- A gripper carries 50 kg paper bags from below on sixteen of these, eight on each of two swinging bars.
- Each bar is a 40 mm square tube with 3 mm walls, 275 mm from the bag's centreline. The parts stand along it at 100 mm pitch.
- The bag is 500 wide and 135 thick. While they swing in under it, its underside is held 169 mm below the bar's middle.
- It is held there by six 30 mm hoops at 190.5 pitch, set evenly about the gripper's middle. They must not touch.
- The two rows must not meet on the centreline.
- Load: if only four carry the bag, 123 N each, at worst at the tip.
- Paper must not tear.
- 320 a year.

Round bar has no edge to cut paper, and one bend makes the whole part. It starts flush with the bar's top and passes through both walls, so it can be welded above and below.

It drops 215 to the axis of the lying part, whose top is then 188 below the bar's middle: 19 under the raised bag. The reach of 245 leaves 30 to the centreline, or 60 between opposite tips.

A diameter of 14 leaves 14 mm beside the nearest hoop. With 123 N at the tip it bears 123 x 245 / 269 = 112 MPa, well within S355.

The bend has a radius of 35 at the bar's axis, so its inside is twice the diameter and forms cold. Both ends have a 2 mm chamfer, which spares the bag at the tip.

CAD program (build123d, mm):

```python
"""Finger. The origin is its upper end, flush with the bar's top and 20 above the bar's middle; the tip points to -Y."""

from build123d import *

FINGER_D = 14
FINGER_DROP = 215
FINGER_REACH = 245
FINGER_RADIUS = 35
FINGER_CHAMFER = 2
FINGER = [(0, 0), (0, -FINGER_DROP), (-FINGER_REACH, -FINGER_DROP)]


def bent(corners, radius, d, wall=0):
    """Rod or tube bent in the y-z plane; it starts along z."""
    with BuildPart() as piece:
        with BuildLine(Plane.YZ):
            FilletPolyline(*corners, radius=radius)
        with BuildSketch(Plane(origin=(0, *corners[0]))):
            Circle(d / 2)
            if wall:
                Circle(d / 2 - wall, mode=Mode.SUBTRACT)
        sweep()
    return piece.part


with BuildPart() as finger:
    add(bent(FINGER, FINGER_RADIUS, FINGER_D))
    chamfer(finger.faces().filter_by(GeomType.PLANE).edges(), FINGER_CHAMFER)

result = finger.part
```
